Between a pump's air motor and its 120 x 124 mm base plate, something must part the air ways above from the channels below, at up to 6 bar. Take the base's centre as datum, y along the 124 mm. Above are a valve pocket, 84.2 x 32.2 mm at (0, -22), and a 12 mm wide supply groove that runs to (48, -49.5), both closed by a rubber seal that reaches 3.5 mm past their edges and needs an unbroken face. Three valve ports, 5 x 16 mm, at x = -10, 0 and 10, y = -22, must pass through, as must 7 mm air ways at (-10, ±53.5), (10, 2.5) and (10, 53.5) and an 8 mm exhaust at (51, -18), each with a rubber seal round it. The channels below are 5.5 mm wide, with their own seals. The base holds the part in a recess 1.5 mm deep, with 0.3 mm of play all round, so that it lies flush and the base meets the motor around it. M6 screws cross at (-26, -49), (52.5, -32), (54, 0), (-52.5, -22), (±26, 14) and (±38, 54.5). 1,000 a year, in damp air.

The job is a flat lid with holes, so it is laser cut from 1.5 mm stainless 304 and tumbled to take off the burr. Over a 5.5 mm channel, 6 bar bends it with only about 0.75 x 0.6 x 5.5² / 1.5² = 6 MPa.

The seals shape the outline. An edge under a seal would be a leak, so the sheet, when centred in its recess, reaches at least to the outside of every seal band. It is 94 mm wide beside the valve pocket, and two round ears carry it under the end of the supply groove and round the exhaust. Toward the other end only two rows of air ways remain, and it narrows to 36 mm.

The ears have nothing to spare: they end just where the seal bands do, 3.5 mm past the groove and the exhaust. When the sheet slides through its 0.3 mm of play, only 3.2 mm is left on one side, so as drawn the ears miss the unbroken face. They and their recess must grow by 0.3 mm all round, which still leaves the base a wall of 60 - (51 + 4 + 3.5 + 0.3 + 0.3) = 0.9 mm beside the exhaust.

The three ports, the four 7 mm ways and the exhaust are cut at the size of their neighbours. The supply groove gets no hole, because the sheet is its floor.

Only the screw at (-26, -49) falls inside the outline, and it has a 6.6 mm hole. The others pass outside.

The part in CadQuery (millimetres):

```python
"""Intermediate plate."""

import cadquery as cq

M6_SEAT = (6.6, 10.5, 6.5)
SEAL_GROOVE = 2.5
RIB = 1
INLET_Y = -49.5
AIR_D = 7
EXHAUST_D = 8
SUPPLY = (48, INLET_Y)
EXHAUST = (51, -18)
FEED_W = 12
ROOM_Y = 53.5
TO_FLOOR_Y = 2.5
VALVE_Y = -22
SHIFT = 10
SLOT_W = 5
SLOT_L = 16
SHIM_T = 1.5
BASE_SCREWS = [(54, 0), (52.5, -32), (-26, -49), (-52.5, VALVE_Y), (-26, 14), (26, 14)]
NEAR_ROOM, PISTON_FAR, PISTON_NEAR, FAR_ROOM = (-SHIFT, -ROOM_Y), (-SHIFT, ROOM_Y), (SHIFT, TO_FLOOR_Y), (SHIFT, ROOM_Y)
SHIM_EDGE = 60.5
SHIM_NARROW = 18
SHIM_WIDE = 47
SHIM_STEP = 0


def shim_outline():
    narrow = cq.Workplane("XY").rect(2 * SHIM_NARROW, 2 * SHIM_EDGE).extrude(SHIM_T).edges("|Z").fillet(5)
    wide = (
        cq.Workplane("XY")
        .center(0, (SHIM_STEP - SHIM_EDGE) / 2)
        .rect(2 * SHIM_WIDE, SHIM_STEP + SHIM_EDGE)
        .extrude(SHIM_T)
        .edges("|Z")
        .fillet(5)
    )
    outline = narrow.union(wide)
    for (x, y), d in ((SUPPLY, FEED_W), (EXHAUST, EXHAUST_D)):  # ears under the seals
        width = d + 2 * (RIB + SEAL_GROOVE)
        outline = outline.union(cq.Workplane("XY").center(x - 10, y).slot2D(20 + width, width).extrude(SHIM_T))
    return outline


port_slots = (
    cq.Workplane("XY")
    .pushPoints([(x, VALVE_Y) for x in (-SHIFT, 0, SHIFT)])
    .slot2D(SLOT_L, SLOT_W, 90)
    .extrude(SHIM_T)
)

plate = shim_outline().cut(port_slots)
for points, d in (([NEAR_ROOM, PISTON_FAR, PISTON_NEAR, FAR_ROOM], AIR_D), ([EXHAUST], EXHAUST_D), ([BASE_SCREWS[2]], M6_SEAT[0])):
    plate = plate.cut(cq.Workplane("XY").pushPoints(points).circle(d / 2).extrude(SHIM_T))

result = plate
```
